A grip for the end of a phone, used outdoors in sun and rain on a spring-loaded holder.

- Datum: front face of the holder plate, z = 0, and the flat inner face of a metal jaw, x = 0; the phone is on the minus side.
- The jaw's face offers 78 mm of length and reaches up to z 8. The pad is glued there.
- With the jaws shut, the two jaw faces are 154 mm apart; they open by 30 mm. Phones from 142 to 172 mm long must fit.
- Phones are up to 9 mm thick, case included, and must not lift out when the holder tilts or shakes.
- Springs press with 9 N shut and 28 N fully open.
- It must not scratch the phone, and should cover little of the screen.
- 2,000 a year.

Sun and rain point to EPDM, which outlasts natural rubber outdoors. The pad has one section over its whole length, so it is cut from an extruded strip and needs no mould of its own.

Thickness follows from the shortest phone: (154 − 142) / 2 = 6 mm on each side. The lip is what keeps the phone in. It starts 9 mm above the plate, overhangs the phone's edge by 2 mm and slopes up underneath, so a phone pushed in finds its way below it. Two millimetres hide little of the screen.

The lip rises to z 11.5, above the jaw, so only rubber meets the glass. At the bottom the pad stops 0.3 mm short of the plate and doesn't drag when the jaw slides.

The piece is 72 mm long. At 28 N over roughly 72 x 8.7 mm, the pressure is about 0.04 MPa, so the rubber hardly gives and the phone is gripped gently.

The model, in CadQuery:

```python
"""Jaw pad. Here y is the height, and the plate's front face lies at y = 11.5; x = 0 is the jaw's face, and z runs along the pad from its middle."""

import cadquery as cq

HOLDER = (154, 75, 9.5)
HOLDER_UNDER = 2
JAW_PAD = (6, 9, 72)

HOLDER_FACE = HOLDER_UNDER + HOLDER[2]
JAW_HIGH = HOLDER_FACE + 8
PAD_LIP = HOLDER_FACE + JAW_PAD[1]
JAW_PAD_SECTION = [(-JAW_PAD[0], HOLDER_FACE + 0.3), (0, HOLDER_FACE + 0.3), (0, JAW_HIGH), (-3, PAD_LIP + 2.5), (-JAW_PAD[0] - 2, PAD_LIP + 2.5), (-JAW_PAD[0] - 2, PAD_LIP + 1), (-JAW_PAD[0], PAD_LIP)]

result = cq.Workplane("XY").polyline(JAW_PAD_SECTION).close().extrude(JAW_PAD[2] / 2, both=True)
```
